In a probe positioner, a slide 40 mm long runs between two cheeks on ball ways, and this cheek is the one that sets the preload. Heights are from the carrier's top face, distances from the slide's middle plane. The ball centres are 10 mm out and 3 mm up. The outer raceway is a hardened bar 32 mm long, 3 mm high and 1.8 mm deep, with its back 12.4 mm out; it must stay put lengthwise but be pushed inward with about 90 N in all, adjustable from outside. The carrier ends 20 mm out, and has a groove 0.7 mm deep whose outer wall, 13.5 mm out, can take the sideways push. The moving slide's flank is 8.8 mm out, and a body passes over everything 6 mm up. A nut block on the carrier stands against the cheek's outer face and covers its full height; it is 10 mm thick and reaches 10 mm to each side of the cheek's middle, where it has a 2 mm key hole 3 mm up. Behind the block a knob covers that hole; wound right out, it leaves 18 mm free between them. We make 360 a year.

The cheek fills the room between slide and edge: 11.2 to 20 mm out, 40 mm long and 5.7 mm high, which leaves 0.3 mm under the passing body.

The raceway lies in a seat 1.2 mm deep with closed ends, so it cannot creep along. A 6 mm cutter leaves those ends, and the width of 3.005 mm gives a thumb fit. Three M2.5 threads, 11 mm apart, run in from the outer face to the raceway's back, and each screw pushes with about 30 N. The middle screw is reached through the nut block's hole, but not with a common key: the knob bars a straight one, and the short arm of an angled one is only 13 mm long. The screw, 6 mm long, ends 1.6 mm inside the cheek, so the key must enter 10 + 1.6 + 1.2 = 12.8 mm, and its bend takes some 3 mm more. An angled key with its long arm cut to 17 mm does it, with the knob wound right out. The block also sets the places of the outer two: a 1.3 mm key is 1.45 mm across its corners, so with the threads 10.5 mm apart it would need room from 10.5 − 0.73 = 9.77 mm, and foul the block, which reaches to 10 mm, by 0.23 mm. At 11 mm the key clears the block by 0.27 mm, and 0.75 mm of wall is left to the counterbores.

That push would shift the cheek outward, so a lip 0.5 mm high bears on the groove's wall: 90/(37.4 × 0.5) = 5 MPa. It stays 0.2 mm off the groove's floor, so the cheek seats on its flat face alone. Two sunk M2.5 screws near the ends hold it down, clear of the adjusters. It is milled from 6061-T6, and the adjusters' threads are cut in a jig.

The model, in OpenSCAD:

```openscad
// Y adjusting cheek. The carrier's top face is at z = 36 (Y_FLOOR), the slide's middle plane at x = 0, and the cheek lies at negative x.

$fn = 96;

eps = 0.01;

MATCHED = 0.005;  // the raceway's play in its seat
GAP = 0.3;  // between sliding plates
CLEAR = 2.9;  // ISO 273, M2.5
COUNTERBORE = 5;
SUNK = 2.7;  // a counterbore that just hides the head
RACE_H = 3;
RACE_BACK = 2.4;
WAY_GAP = 1.2;
SLIDE_W = 40;
SEAM = 0.3;
HALF = SLIDE_W / 2;
WAY = 10;  // from the middle
SLIDE_RACE = 32;  // the raceway's length
KEYSEAT_D = 6;  // the cutter that leaves a seat's ends
KEYSEAT_W = RACE_H + MATCHED;  // its width for a thumb fit
LIP_OUT = 13.5;
LIP_GROOVE_DEPTH = 0.7;
LIP_H = LIP_GROOVE_DEPTH - 0.2;  // clear of the groove's floor, so that the cheek seats on its screwed face alone
ADJUSTER = 2.5;
ADJUSTERS = [-11, 0, 11];  // a key to the outer two clears the nut block, which reaches 10 to each side
CHEEK_SCREW_Y = 16;
Y_CHEEK_SCREWS = [for (y = [-31 / 2, 31 / 2]) [CHEEK_SCREW_Y, y]];
Y_FLOOR = 36;
Y_WAY_Z = 39;
BODY_UNDER = 42;

// A block with its four edges along x chamfered.
module body(xs, width, zs) {
    depth = xs[1] - xs[0];
    height = zs[1] - zs[0];
    translate([xs[0], 0, (zs[0] + zs[1]) / 2])
        rotate([90, 0, 90])
            linear_extrude(depth)
                hull() {
                    square([width - 2 * SEAM, height], center = true);
                    square([width, height - 2 * SEAM], center = true);
                }
}

module lip() {
    width = SLIDE_W - 2 * (SEAM + 1);
    translate([WAY + WAY_GAP, -width / 2, Y_FLOOR - LIP_H])
        cube([LIP_OUT - WAY - WAY_GAP, width, LIP_H + eps]);
}

// The closed seat of a positioner's raceway.
module keyseat() {
    reach = KEYSEAT_D / 2 - RACE_BACK;
    translate([WAY - reach, 0, Y_WAY_Z])
        hull()
            for (y = [-SLIDE_RACE / 2, SLIDE_RACE / 2])
                translate([0, y, 0])
                    cylinder(d = KEYSEAT_D, h = KEYSEAT_W, center = true);
}

module counterbore() {
    top = BODY_UNDER - GAP;
    translate([0, 0, Y_FLOOR - LIP_H - eps])
        cylinder(d = CLEAR, h = top - Y_FLOOR + LIP_H + 2 * eps);
    translate([0, 0, top - SUNK])
        cylinder(d = COUNTERBORE, h = SUNK + eps);
}

module y_cheek() {
    difference() {
        union() {
            body([WAY + WAY_GAP, HALF], SLIDE_W, [Y_FLOOR, BODY_UNDER - GAP]);
            lip();
        }
        keyseat();
        for (at = Y_CHEEK_SCREWS)
            translate(at) counterbore();
    }
}

// The fixed cheek's mirror image, with the threads of the adjusting screws.
difference() {
    mirror([1, 0, 0]) y_cheek();
    for (y = ADJUSTERS)
        translate([-HALF - eps, y, Y_WAY_Z])
            rotate([0, 90, 0])
                cylinder(d = ADJUSTER, h = HALF - WAY + eps);
}
```
